Two box beams carry the hoists of a crane trolley from rail to rail, and each needs two side walls. From the beam's middle, the wheel carriages are centred at 4,000 mm on either side and are 340 mm wide. The bottom flange lies on them and runs past their outer faces. The top flange ends at 3,600 mm, where the machinery deck ends. Both flanges are 400 wide and 12 thick, and the beam is 500 mm high over them. The hoists and ropes load it about 2,250 mm from the middle; with a badly placed load one carriage pushes up with 215 kN. The trolley works outdoors, and 400 walls are needed a year.

The wall fills the 500 − 24 = 476 mm between the flanges. Its lower edge runs to the carriages' outer faces, 8,340 mm in all, and its upper edge is 7,200 mm like the top flange. Straight slopes join the two, because bending fades toward the supports and height is worth little there.

At the loads the bending is 215 kN × 1.75 m = 376 kN m. With 8 mm walls the box has 2.86 × 10⁶ mm³, so it sees about 131 MPa.

The slope makes shear the thing to check. At the carriage's inner face the wall is still 284 mm high: 215,000/(2 × 8 × 284) = 47 MPa. S355 plate of 8 mm carries both. It is laser cut in one piece without openings, and welded to the flanges.

CAD program (build123d, mm):

```python
"""Cross beam web. Side of a cross beam, sloped at both ends."""

from build123d import *

WEB_T = 8
RAIL_Y = 4000
CARRIAGE_W = 340
CROSS_H = 500
CROSS_T = 12
FRAME_Y = 3600
CROSS_Y = RAIL_Y + CARRIAGE_W / 2
CROSS_WEB_H = CROSS_H - 2 * CROSS_T


def outline(*corners, mode=Mode.ADD):
    """A polygon in the sketch."""
    area = sum(a[0] * b[1] - a[1] * b[0] for a, b in zip(corners, corners[1:] + corners[:1]))
    Polygon(*(corners if area > 0 else corners[::-1]), align=None, mode=mode)


with BuildPart() as piece:
    with BuildSketch():
        outline((-CROSS_Y, 0), (CROSS_Y, 0), (FRAME_Y, CROSS_WEB_H), (-FRAME_Y, CROSS_WEB_H))
    extrude(amount=WEB_T / 2, both=True)

result = piece.part
```
